This bracket holds a lift motor at the end of a drone's boom, a carbon tube 20 mm square with 1 mm walls. The tube's mouth is 29 mm behind the motor's axis. The motor hangs below on four M3 screws on a 25 mm circle, put in from above; the middle of its base, 11 mm across, must stay open. Its mounting face lies 8.9 mm under the tube's axis and is tilted 2° along the boom, with the end away from the tube higher, so that the thrust leans toward the tube. Under the tube a motor controller hangs on two M3 screws on the centre line, 43 and 71 mm behind the motor's axis. Thrust is 53 N upward, torque 1.3 N m, and the motor passes its heat into the part. Yearly need: 400.

Heat and steady vibration rule out plastic here, so I mill it from 6061 bar. It has two ends: a motor face 30 mm wide and 5 mm thick, and a tongue that goes 50 mm into the tube.

The tongue is 17.8 mm wide and high, which leaves 0.1 mm a side for an epoxy rated for 120 °C. One M3 cross bolt backs up the glue. The tongue is a channel: a floor about 6.7 to 8.5 mm thick, deep enough for the cross bolt and the controller's threads, between two 2 mm ribs. The ribs run on past the tube's mouth and end in a 6 mm blend beside the motor's screws.

Where the plate gets down to 5 mm, thrust gives 53 x 14 = 740 N mm, only 6 MPa. The face is milled at 2° to the tongue, so the motor needs no wedge. A 12 mm hole clears the middle of its base.

CAD program (build123d, mm):

```python
"""Motor plate."""

import math
from collections import namedtuple
from functools import cache
from build123d import *

SIDES = (-1, 1)
ROTOR_Y = 362
TOE = 2
BOOM_TUBE = 20
BOOM_TUBE_Z = 4
BOOM_TUBE_END = 333
PLATE_T, PLATE_Z, PLATE_WIDTH, PLATE_STEP, PLATE_BLEND, SHAFT_HOLE = 5, -4.9, 30, -20, 6, 12
PLATE_TONGUE, PLATE_FLOOR, RIB_WIDTH, PLATE_BOLT_Z = 50, 9.5, 2, -1
ESC_Y = 305
ESC_SCREWS = 28
Motor = namedtuple("Motor", "can length foot cap shaft bearing circle screw teeth tooth poles wall")
LIFT_MOTOR = Motor(53, 29, 5, 5, 6, 13, 25, 3, 18, 2.8, 22, 1.6)
MOTOR_SEAT = Pos(0, ROTOR_Y, PLATE_Z) * Rot(TOE, 0, 0)  # on a boom
ACROSS = Plane.YZ.location  # its X runs along the boom, its Y up and its Z across


def circle_of(d, count, start=0):
    return [(d / 2 * math.cos(a := math.radians(start + 360 * k / count)), d / 2 * math.sin(a)) for k in range(count)]


def boss(d, z0, z1, *spots, on=Location(), mode=Mode.ADD):
    with BuildSketch(Plane(on * Pos(0, 0, z0))) as sketch:
        with Locations(*spots or [(0, 0)]):
            Circle(d / 2)
    extrude(sketch.sketch, amount=z1 - z0, mode=mode)


def bore(d, z0, z1, *spots, on=Location()):
    boss(d, z0, z1, *spots, on=on, mode=Mode.SUBTRACT)


def pad(width, length, z0, z1, *spots, r=0, on=Location(), mode=Mode.ADD):
    with BuildSketch(Plane(on * Pos(0, 0, z0))) as sketch:
        with Locations(*spots or [(0, 0)]):
            if 2 * r >= min(width, length):
                SlotOverall(max(width, length), min(width, length), rotation=90 * (length > width))
            elif r:
                RectangleRounded(width, length, r)
            else:
                Rectangle(width, length)
    extrude(sketch.sketch, amount=z1 - z0, mode=mode)


def pocket(width, length, z0, z1, *spots, r=0, on=Location()):
    pad(width, length, z0, z1, *spots, r=r, on=on, mode=Mode.SUBTRACT)


ESC_SPOTS = [(0, way * ESC_SCREWS / 2) for way in SIDES]
MOTOR_SCREWS = circle_of(LIFT_MOTOR.circle, 4, 45)
PLATE_SHOULDER, PLATE_NECK, PLATE_NOSE = BOOM_TUBE_END - ROTOR_Y, BOOM_TUBE - 2 - 0.2, PLATE_WIDTH / 2
ON_BOOM = MOTOR_SEAT.inverse()
PLATE_BOLT = Pos(0, ESC_Y, PLATE_BOLT_Z) * ACROSS
LIFT_ESC = Pos(0, ESC_Y, BOOM_TUBE_Z - BOOM_TUBE / 2) * Rot(0, 180, 0)


def motor_plate_outline():
    half, neck, end = PLATE_WIDTH / 2, PLATE_NECK / 2, PLATE_SHOULDER - PLATE_TONGUE
    side = [(neck - 1, end), (neck, end + 1), (neck, PLATE_SHOULDER + 3), (half, PLATE_STEP + 3), (half, PLATE_NOSE)]
    with BuildSketch() as outline:
        Polygon(*side, *((-x, y) for x, y in side[::-1]), align=None)
        fillet(outline.vertices().filter_by_position(Axis.Y, PLATE_SHOULDER, PLATE_NOSE + 1), PLATE_BLEND)
    return outline.sketch


@cache
def make_motor_plate():
    """About the middle of the motor's face: Z stands square on it, upward, and Y points away from the tube, whose axis lies at 2 degrees to Y. Its channel fills the boom tube, is bonded in it with epoxy for 120 C and cross-bolted,
    and runs on at full height to a blend beside the motor's screws"""
    floor, ceiling = (BOOM_TUBE_Z + way * PLATE_NECK / 2 for way in SIDES)
    with BuildPart() as plate:
        extrude(motor_plate_outline(), amount=BOOM_TUBE + 2)
        pocket(40, 200, ceiling, ceiling + 10, (0, BOOM_TUBE_END), on=ON_BOOM)
        pocket(40, 2 * PLATE_TONGUE, floor - 10, floor, (0, BOOM_TUBE_END - PLATE_TONGUE), on=ON_BOOM)
        pocket(60, 40, -20, 20, (PLATE_STEP + 30, PLATE_T + 20), r=PLATE_BLEND, on=ACROSS)
        pocket(PLATE_NECK - 2 * RIB_WIDTH, 200, PLATE_FLOOR, 30)
        bore(3.4, 0, PLATE_T, *MOTOR_SCREWS)
        bore(SHAFT_HOLE, 0, PLATE_T)
        bore(3.1, -10, 10, on=ON_BOOM * PLATE_BOLT)
        bore(3, -12, 0, *ESC_SPOTS, on=ON_BOOM * LIFT_ESC)
    return plate.part


result = make_motor_plate()
```
